The floor frame of a moving simulator cockpit narrows toward the driver's feet, and this member forms one slanting side of that nose. Take the middle of the front face of the cross member behind it as datum. The rail's outer face starts on that face 464 mm to the side and ends at the front corner, 704 mm ahead and 182 mm to the side, where it meets a 40 mm wide front member that lies straight across. All these members are 60 mm high and are covered by one flat floor sheet. Another cross member butts against the rail's inner face, centred 374 mm ahead of the datum. Nose, screens and feet put up to 1 kN down on the rail's front end. It is used indoors, 60 a year, on the left and the right.

The rail is a cantilever from the cross member, so I want depth, and its neighbours give 60 mm. Box section 40 x 60 x 3 in S235 is a stock size, welds readily and lies flush under the floor sheet. Its centre line is 737 mm long. The bending stress at the root is 1,000 N × 737 mm / 8,800 mm³ = 84 MPa, about a third of yield.

Both ends are plain saw cuts. The rail runs 21.8° off the centre line, so the rear end is cut 21.8° from square to lie flat on the cross member. At the front the two tubes meet at a 68.2° turn. Each takes half, 34.1°, so that their walls meet all round the joint.

Both cuts are square to the top face and there are no holes. The same piece turned over therefore serves the other side, and two saw settings make all 60.

CAD program (CadQuery, mm):

```python
"""Nose rail, the left one. The solid starts at the middle of its front end: x runs along its centre line to the rear, y toward the cockpit's middle, z up.
The frame's points below are taken from the simulator's middle at ground level, with x to the rear and y to the right; there the brief's datum is (-476, 0, 660)."""

from math import atan2, cos, hypot, pi, radians, sin, tan
import cadquery as cq

FRAME_TUBE = (40, 60, 3, 4)
FRAME_NOSE, NOSE_HALF = -1180, 182
ARM_HALF = 180
ARM_FOOT = 640


def polar(way, out, aside=0):
    """The point so far out along a compass way, and so far to the left of it."""
    c, s = cos(radians(way)), sin(radians(way))
    return out * c - aside * s, out * s + aside * c


def arm(out, aft):
    """A point so far out from the simulator's middle along the 240 degree way, where an arm leaves the frame, and so far aft of that line."""
    return polar(240, out, aft)


w, h, wall, r = FRAME_TUBE

# The rail's outer side runs from the nose corner to the ring's front corner
foot_x, foot_y = arm(ARM_FOOT, -ARM_HALF)
run, spread = foot_x - FRAME_NOSE, -NOSE_HALF - foot_y
splay = atan2(spread, run)

# Slopes of the end cuts: a mitre at the nose, a butt against the ring at the rear
mitre = tan((pi / 2 - splay) / 2)
butt = tan(splay)
length = hypot(run, spread) - w / 2 * (mitre + butt)

bar = (
    cq.Workplane("YZ", origin=(-w, 0, 0))
    .rect(w, h)
    .extrude(length + 2 * w)
    .edges("|X")
    .fillet(r)
)
bore = (
    cq.Workplane("YZ", origin=(-w, 0, 0))
    .rect(w - 2 * wall, h - 2 * wall)
    .extrude(length + 2 * w)
    .edges("|X")
    .fillet(r - wall)
)

# Plan view between the two end cuts, wider than the tube
plan = (
    cq.Workplane("XY")
    .polyline([
        (-w * mitre, -w),
        (length + w * butt, -w),
        (length - w * butt, w),
        (w * mitre, w),
    ])
    .close()
    .extrude(h, both=True)
)

result = bar.cut(bore).intersect(plan)
```
